Needed: a block at the end of the short axis away from the motor. It guides the tail of the screw, stops the carriage and props the cover. Heights (z) are from the base's underside, x from the centreline.

- Seat: z 12, from x 10 to 29 on each side, free for threads and pins. Base walls are at x ±36.5.
- Behind: a thin end plate, 17 mm from the block's front face, which can't be leaned on.
- Screw: axis at z 46. Its bearing, 26 mm outside and 8 wide, must slide lengthwise as the screw warms.
- Buffers: two, 14 mm across and 12 long, on M3 screws. They enter wells in the carriage at x ±18, z 35, and pass on 4.5 kN in a crash.
- Cover: underside at z 68.5, held by M3 screws at x ±10.

Make it for 300 stages a year.

Nothing behind can take the blow, so the foot must. Two 5 mm dowels at x ±16 carry the thrust: 4,500 / (2 x 5 x 8) = 56 MPa on the aluminium. They also put the bearing in line.

Two M5 at x ±24 resist tipping. The buffers act 23 mm above the seat. The block is 15 mm long, with the screws at mid-length, so each pulls 4.5 x 23 / 7.5 / 2 = 6.9 kN. M5 of class 10.9, drawn to 9 kN, hold that. The heads are sunk 8 mm into the shoulders.

The body is 70 mm wide up to z 50, and a 36 mm pillar carries the cover at 68.5. The bearing's bore is a plain 26 H7 from face to face, so the ring can slide. The front has M3 threads for the buffers. I mill the block from 6061-T6 plate, cutting seat and foot in one set-up.

The model, in FreeCAD:

```python
"""Y far support."""

import math
import FreeCAD as App
import Part
from FreeCAD import Vector

UP, DOWN, FRONT, BACK = Vector(0, 0, 1), Vector(0, 0, -1), Vector(0, -1, 0), Vector(0, 1, 0)
SIDES = (1, -1)
PITCH = {3: 0.5, 4: 0.7, 5: 0.8, 6: 1}
CLEARANCE = {3: 3.4, 4: 4.5, 5: 5.5, 6: 6.6}
COUNTERBORE = {3: 6, 4: 8, 5: 10, 6: 11}
DRILL_POINT = 140
LEAD_IN = 0.5
REAM_STOCK, REAM_RUN_OUT = 0.2, 0.6
DOWEL_D = 5
DOWEL_HOLE = 9
DOWEL_SLIP = 5.03
COVER_T = 2.5
COVER_SCREW = (3, 8)
COVER_SCREW_X = 10
FLOATING_D = 26
FAR_SCREW_IN = 10
BUMPER_FLOOR = 2.5
BUMPER_SCREW = (3, 8)


class Cross:
    """Sizes of the short module, Y."""

    axis_z, cover_top = 46, 71
    seat_z = 12

    foot_half, foot_top, pillar_half, pillar_top = 35, 50, 18, cover_top - COVER_T
    support_l = 15
    support_screw_y = support_l / 2
    pocket_z = seat_z
    far_screw, far_screw_x, far_dowel_x = (5, 40), 24, 16  # two dowels take the thrust of the far stop
    far_bumper, far_bumper_y = (18, 35), 0


def far_screw_seat(m):
    return m.pocket_z + m.far_screw[1] - FAR_SCREW_IN


def tap_depth(screw, grip):
    """The thread runs a pitch and a half past the screw's tip, to the next half millimetre."""
    d, length = screw
    return math.ceil(2 * (length - grip + 1.5 * PITCH[d])) / 2


def drill_depth(d, thread):
    return thread + 2 * PITCH[d]


def point_length(d):
    return d / 2 / math.tan(math.radians(DRILL_POINT / 2))


def rows(x, ys, z):
    """Holes in two rows along the module."""
    return [Vector(side * x, y, z) for side in SIDES for y in ys]


def pairs(spots, y):
    """Holes in an end face, left and right of the middle."""
    return [Vector(side * x, y, z) for x, z in spots for side in SIDES]


def plain_holes(points, way, d, depth, lead_in=0.0, drill_point=False):
    inward = way * -1
    holes = []
    for point in points:
        holes.append(Part.makeCylinder(d / 2, depth, point, inward))
        if lead_in:
            holes.append(Part.makeCone(d / 2 + lead_in, d / 2, lead_in, point, inward))
        if drill_point:
            holes.append(Part.makeCone(d / 2, 0, point_length(d), point + inward * depth, inward))
    return holes


def tapped_holes(points, way, d, depth):
    drilled = plain_holes(points, way, d - PITCH[d], drill_depth(d, depth), drill_point=True)
    return drilled + plain_holes(points, way, d, depth)


def counterbored_holes(points, way, d, sink, depth):
    return plain_holes(points, way, CLEARANCE[d], depth) + plain_holes(points, way, COUNTERBORE[d], sink)


def dowel_holes(points, way, d):
    drilled = plain_holes(points, way, DOWEL_D - REAM_STOCK, DOWEL_HOLE + REAM_RUN_OUT, drill_point=True)
    return drilled + plain_holes(points, way, d, DOWEL_HOLE, LEAD_IN)


def symmetric(half):
    """An outline from the corners of its right half, from the bottom up."""
    corners = half + [(-x, z) for x, z in reversed(half)]
    points = [Vector(x, 0, z) for x, z in corners]
    return Part.Face(Part.makePolygon(points + points[:1]))


def support_outline(m, half, step_z):
    """A block with a lead-in at its foot, stepped in to a pillar above step_z; on the short module it also carries the cover."""
    pillar = [(m.pillar_half, step_z), (m.pillar_half, m.pillar_top)]
    return symmetric([(half - LEAD_IN, m.pocket_z), (half, m.pocket_z + LEAD_IN), (half, step_z), *pillar])


def cover_threads(m, y):
    return tapped_holes(rows(COVER_SCREW_X, [y], m.cover_top - COVER_T), UP, COVER_SCREW[0], tap_depth(COVER_SCREW, COVER_T))


m = Cross

support = support_outline(m, m.foot_half, m.foot_top).extrude(BACK * m.support_l)

# H7: the 6000 slides as the screw warms
bore = plain_holes([Vector(0, 0, m.axis_z)], FRONT, FLOATING_D, m.support_l, LEAD_IN)
bore.append(Part.makeCone(FLOATING_D / 2 + LEAD_IN, FLOATING_D / 2, LEAD_IN, Vector(0, m.support_l, m.axis_z), FRONT))

holes = bore
holes += tapped_holes(pairs([m.far_bumper], m.far_bumper_y), FRONT, BUMPER_SCREW[0], tap_depth(BUMPER_SCREW, BUMPER_FLOOR))
holes += counterbored_holes(
    rows(m.far_screw_x, [m.support_screw_y], m.foot_top), UP, m.far_screw[0], m.foot_top - far_screw_seat(m), m.foot_top - m.pocket_z
)
holes += dowel_holes(rows(m.far_dowel_x, [m.support_screw_y], m.pocket_z), DOWN, DOWEL_SLIP)
holes += cover_threads(m, m.support_l / 2)

for hole in holes:
    support = support.cut(hole)

result = support.removeSplitter()
Part.show(result)
```
